Each hinge of a posable school robot's legs turns on a pin made in two halves, and this is the closed half, which holds an M4 lock nut (7 mm across flats, 5 mm high) against a screw pulling with 210 N. From the hinge's middle outward it passes through a lug's 10 mm bore to 12.25 mm and into a cheek whose 10 mm bore opens from 14 mm, by a 90° cone, to 12.8 mm; the cheek has four keyways 2.3 mm wide and 6.4 mm deep from the axis, and ends at 22.5 mm in some hinges and 25 mm in others. The other half comes to within 1 mm of the middle, the screw's tip reaches 21.85 mm, children must not touch metal, and 300 are made a year with printed diameters that scatter by 0.3 mm.

Scatter sets the fits: a 9.7 mm journal in the 10 mm bores and a 12.5 mm head in the 12.8 mm hole. The head seats on the cheek's cone and the tip stops 1 mm short of the middle, so the halves never touch and the full pull reaches the cheek.

The nut slides in from the side, into a slot 7.2 mm wide and 5.2 mm high. Its floor is 16 mm out, and the slot's mouth ends at 22.4 mm, so even the thinner cheek covers it. The nut's corners are chamfered, so it may bear only on a ring 5.9 mm across, round the 4.5 mm screw hole. There the plastic bears 210 N / 11.4 mm² = 18 MPa, under half of PETG's yield stress of about 45 MPa. Four keys, 2 mm wide with 45° lead-ins, take the tightening torque.

The closed end is at 24.5 mm. A 1.4 mm wall covers the screw's tip, with 1.25 mm to spare.

I print it solid in PETG, standing on its tip. The journal comes out round and the nut's seat is a clean top face.

CAD program (FreeCAD, mm):

```python
"""Pin. The closed half of a hinge pin, along z: keyed to its cheek, with a slot for the nut. Origin at the hinge's middle."""

import math

import FreeCAD as App
import Part
from FreeCAD import Vector

LEAD_IN = 0.5  # mouths of the forks and of the lugs' bores, and tips of the pins
PIN_D = 12.5
PIN_L = 49
PIN_CHAMFER = 1
PIN_PLAY = 0.3  # on the diameter, in cheek and lug
BORE = 10  # through cheeks and lug
JOURNAL_D = BORE - PIN_PLAY
TIP_X = 1  # the halves stop short of each other, so the screw's whole pull goes through the cheeks
SEAT_X = 14  # where the 90 degree seat in a cheek meets the bore
FLOOR_X = 16  # where the nut and the washer bear
SLOT_LEAD_IN = 1.2  # over the mouth of the nut's slot
KEYS = 4  # under the pin's head; they hold the nut against the screw
KEY_W = 2
KEY_H = 1.3
KEY_X = 12.5
SCREW_HOLE = 4.5  # ISO 273 medium clearance
NUT_FLATS = 7
NUT_H = 5
NUT_PLAY = 0.2  # in its slot
END_WALL = 1.4  # over the screw's head and its tip


def seat_x(diameter):
    """How far from the hinge's middle the 90 degree seat has this diameter."""
    return SEAT_X + (diameter - BORE) / 2


def xz_face(points, y=0):
    """Face through these (x, z) points, at that y."""
    corners = [Vector(x, y, z) for x, z in points]
    return Part.Face(Part.makePolygon(corners + corners[:1]))


def half_pin(end):
    """Journal, countersunk head and screw hole along z, from the tip to that end."""
    journal, head = JOURNAL_D / 2, PIN_D / 2
    profile = xz_face([(0, TIP_X), (journal - LEAD_IN, TIP_X), (journal, TIP_X + LEAD_IN), (journal, seat_x(JOURNAL_D)),
                       (head, seat_x(PIN_D)), (head, end), (0, end)])
    half = profile.revolve(Vector(0, 0, 0), Vector(0, 0, 1), 360)
    return half.cut(Part.makeCylinder(SCREW_HOLE / 2, FLOOR_X))


def key():
    """One key of the pin, standing out along x from the journal, with a 45 degree lead-in."""
    profile = xz_face([(-KEY_H, KEY_X - KEY_H), (KEY_H, KEY_X + KEY_H), (KEY_H, FLOOR_X), (-KEY_H, FLOOR_X)], -KEY_W / 2)
    return profile.extrude(Vector(0, KEY_W, 0))


slot = NUT_FLATS + NUT_PLAY
pin = half_pin(PIN_L / 2).Solids[0]
pin = pin.makeChamfer(PIN_CHAMFER, [e for e in pin.Edges if abs(e.CenterOfMass.z - PIN_L / 2) < 0.01])
rib = key().translated(Vector(JOURNAL_D / 2, 0, 0))
pin = pin.multiFuse([rib.rotated(Vector(0, 0, 0), Vector(0, 0, 1), i * 360 / KEYS) for i in range(KEYS)]).removeSplitter()

# Slot for the nut, which the cheek covers, with room for the screw's tip and a lead-in
corner = slot / 2 / math.cos(math.radians(30))
outline = [Vector(x, y, FLOOR_X) for x, y in [(PIN_D, -slot / 2), (PIN_D, slot / 2), (-corner / 2, slot / 2),
                                              (-corner, 0), (-corner / 2, -slot / 2)]]
nut_slot = Part.Face(Part.makePolygon(outline + outline[:1])).extrude(Vector(0, 0, NUT_H + NUT_PLAY))
tip_room = Part.makeBox(SCREW_HOLE, slot, PIN_L / 2 - END_WALL - FLOOR_X, Vector(-SCREW_HOLE / 2, -slot / 2, FLOOR_X))
mouth_x, mouth_z = PIN_D / 2, FLOOR_X + NUT_H + NUT_PLAY
lead_in = xz_face([(mouth_x + SLOT_LEAD_IN, mouth_z), (mouth_x, mouth_z + SLOT_LEAD_IN),
                   (mouth_x - SLOT_LEAD_IN, mouth_z), (mouth_x, mouth_z - SLOT_LEAD_IN)],
                  -slot / 2).extrude(Vector(0, slot, 0))
for tool in (nut_slot, tip_room, lead_in):
    pin = pin.cut(tool)

result = pin.removeSplitter()
Part.show(result)
```
